A tracked firefighting robot of 1.7 t, loaded, nudges obstacles at up to 3 km/h. This part is the skin of its nose. Distances are ahead of the hull's vertical nose face, heights above ground.

- Side plates stand at 345 mm each side of the centre line.
- A winch cradle lies flat against the front at 117 mm. Its six M12 bolts are 152 mm each side of centre, at heights 458, 500 and 548 mm. Backing plates behind the skin, and struts, take the 20 kN pull.
- A 28 mm lifting bar lies 62 mm ahead at height 620 mm, 244 mm long and central. A gloved hand must get round it.
- Winch leads leave the nose near the centre at height 548 mm and rise forward.
- Two latches, 54 mm wide and centred 317 mm out, reach 60 mm ahead when open and down to height 560 mm.
- Wet, muddy use; 24 a year.

The skin has to close the nose yet leave room for a hand, the leads and two latches. One strip of 3 mm S235, laser-cut and folded twice, does that without tooling, which suits 24 a year. It is 690 mm wide, to meet the side plates.

From the nose it runs 117 mm forward at height 582 mm, drops 144 mm as the flat face for the cradle, then slopes back under. The bottom stays open, so mud falls out.

Between the top and the lifting bar there would be only 24 mm. So the top is cut away over the middle 260 mm, and the front is notched down to 548 mm, which also lets the leads through. Two corner cut-outs, 63 mm deep, clear the latches.

The six 13.5 mm holes pass the cradle's bolts; the sheet is only clamped there and does not carry the pull alone. Rows of 11 mm holes perforate the rest.

The model, in build123d:

```python
"""Bumper. x runs forward, with the hull's nose face at x = 728; y runs to the left from the centre line, and z up from the ground."""

import math
from build123d import *

X, Y, Z = Vector(1, 0, 0), Vector(0, 1, 0), Vector(0, 0, 1)
CLEAR = {3: 3.4, 4: 4.5, 5: 5.5, 6: 6.6, 8: 9, 10: 11, 12: 13.5, 16: 17.5, 20: 22}
SHEET = 3
HULL_FRONT = 728
BUMPER_Y, BUMPER_LINE = 345, [(HULL_FRONT, 582), (845, 582), (845, 438), (761, 370)]
BUMPER_X = BUMPER_LINE[1][0]
CRADLE_BOLTS = [(s * 152, z) for s in (1, -1) for z in (548, 500, 458)]
LATCH_PAD = 6


def place(origin=(0, 0, 0), up=Z, ahead=None):
    """A location with its z along up and its x toward ahead."""
    up = Vector(up).normalized()
    ahead = Vector(ahead) if ahead else X if abs(up.X) < 0.9 else Y
    return Plane(Vector(origin), ahead - up * ahead.dot(up), up).location


def neighbours(points):
    return zip(points[-1:] + points[:-1], points, points[1:] + points[:1])


def outline(corners, plane=Plane.XY, radius=0):
    """A flat face through the corners (u, v) or (u, v, radius)."""
    corners, edges, ends = list(corners), [], []
    if facing([Vector(corner[:2]) for corner in corners]).Z < 0:
        corners.reverse()
    for before, here, after in neighbours(corners):
        p, r = Vector(here[:2]), here[2] if len(here) > 2 else radius
        a, b = (Vector(before[:2]) - p).normalized(), (Vector(after[:2]) - p).normalized()
        half = math.radians(a.get_angle(b)) / 2
        ends.append((p + a * r / math.tan(half), p + b * r / math.tan(half)))
        if r:
            edges.append(Edge.make_three_point_arc(ends[-1][0], p + (a + b).normalized() * (r / math.sin(half) - r), ends[-1][1]))
    edges += [Edge.make_line(a[1], b[0]) for _, a, b in neighbours(ends) if (a[1] - b[0]).length > 1e-6]
    return plane * Face(Wire.combine(edges)[0])


def rectangle(u0, v0, u1, v1, plane=Plane.XY, radius=0):
    return outline([(u0, v0), (u1, v0), (u1, v1), (u0, v1)], plane, radius)


def rounds(d, spots, out, length, mode=Mode.ADD):
    """Cylinders that stand on the spots and rise along out."""
    with Locations(*[place(spot, out) for spot in spots]):
        Cylinder(d / 2, length, align=(Align.CENTER, Align.CENTER, Align.MIN), mode=mode)


def holes(d, spots, out, depth):
    """Holes with their mouths at the spots, in a face that looks along out."""
    rounds(d, spots, -out, depth, Mode.SUBTRACT)


def inset(points, steps, normal=Z):
    """A counter-clockwise polygon with each side moved inward by its step."""
    steps = steps if isinstance(steps, list) else [steps] * len(points)
    moved = []
    for k, (before, here, after) in enumerate(neighbours([Vector(p) for p in points])):
        a, b = (here - before).normalized(), (after - here).normalized()
        moved.append(here + (b * steps[k - 1] - a * steps[k]) / a.cross(b).dot(normal) * (1 if steps[k - 1] or steps[k] else 0))
    return moved


def facing(points):
    return sum((a.cross(b) for _, a, b in neighbours(points)), Vector()).normalized()


def folded(facets, t, out, radius=None, trim=0.0):
    """Sheet of thickness t, laid on flat facets. The first facet carries it on the side out; each further one is
    bent off the first before it that shares an edge. Other shared edges become weld seams; trim shortens free edges."""
    radius = radius or t
    facets = [[Vector(p) for p in facet] for facet in facets]
    if facing(facets[0]).dot(out) < 0:
        facets[0].reverse()
    sides = lambda facet: [(a, b) for _, a, b in neighbours(facet)]
    steps, bends = [[trim] * len(facet) for facet in facets], []
    for j in range(1, len(facets)):
        if any(side in sides(facets[i]) for i in range(j) for side in sides(facets[j])):
            facets[j].reverse()
        shared = [(i, sides(facets[i]).index((b, a)), n) for i in range(j) for n, (a, b) in enumerate(sides(facets[j])) if (b, a) in sides(facets[i])]
        for i, m, n in shared[1:]:
            steps[i][m] = steps[j][n] = 0.25
        i, m, n = shared[0]
        a, b = sides(facets[i])[m]
        turn = facing(facets[i]).cross(facing(facets[j])).dot(b - a)
        angle = math.copysign(facing(facets[i]).get_angle(facing(facets[j])), turn)
        reach = radius if angle > 0 else -radius - t
        steps[i][m] = steps[j][n] = reach * math.tan(math.radians(angle) / 2)
        bends.append((i, m, j, n, angle, reach))
    flats = [inset(facet, step, facing(facet)) for facet, step in zip(facets, steps)]
    solids = [Solid.extrude(Face(Wire.make_polygon(flat)), facing(facet) * t) for flat, facet in zip(flats, facets)]
    folds = {(i, m) for i, m, *_ in bends} | {(j, n) for _, _, j, n, *_ in bends}
    for i, m, j, n, angle, reach in bends:
        (a, b), (c, d), up = sides(flats[i])[m], sides(flats[j])[n], facing(facets[i])
        along = (b - a).normalized()
        relief = [t * ((i, (m + k) % len(flats[i])) in folds) for k in (-1, 1)]
        p, q = a + along * max(relief[0], (d - a).dot(along)), a + along * min((b - a).length - relief[1], (c - a).dot(along))
        edge = Face(Wire.make_polygon([p, q, q + up * t, p + up * t]))
        solids.append(Solid.revolve(edge, abs(angle), Axis(a - up * reach, along * math.copysign(1, angle))))
    return solids[0].fuse(*solids[1:]).clean() if bends else solids[0]


def across(line, y0, y1):
    """The facets of a strip that follows a line (x, z) between two widths."""
    return [[(x0, y0, z0), (x1, y0, z1), (x1, y1, z1), (x0, y1, z0)] for (x0, z0), (x1, z1) in zip(line, line[1:])]


(_, top), _, knee, end = BUMPER_LINE
columns = [48 * (k + 0.5) for k in range(-7, 7)]
slope = (Vector(end[0], 0, end[1]) - Vector(knee[0], 0, knee[1])).normalized()
with BuildPart() as bumper:
    add(folded(across(BUMPER_LINE, -BUMPER_Y, BUMPER_Y), SHEET, -Z))
    extrude(outline([(-130, top + 1), (-130, 572), (-110, 548), (110, 548), (130, 572), (130, top + 1)], Plane.YZ), BUMPER_X + 1, mode=Mode.SUBTRACT)
    for s in (1, -1):
        extrude(rectangle(HULL_FRONT - 1, s * 288, 785 + LATCH_PAD, s * (BUMPER_Y + 1), Plane.XY.offset(top)), -SHEET, mode=Mode.SUBTRACT)
    front = [(y, z) for y in columns for z in range(464, 557, 23) if not (abs(y) < 130 and z > 530) and not 110 < abs(y) < 190]
    holes(11, [(BUMPER_X, y, z) for y, z in front], X, SHEET)
    holes(CLEAR[12], [(BUMPER_X, y, z) for y, z in CRADLE_BOLTS], X, SHEET)
    holes(11, [Vector(knee[0], y, knee[1]) + slope * s for y in columns for s in (28, 56, 84)], slope.cross(Y), SHEET)
    holes(11, [(x, y, top) for x in (790, 815) for y in columns if 160 < abs(y) < 280], Z, SHEET)

result = bumper.part
```
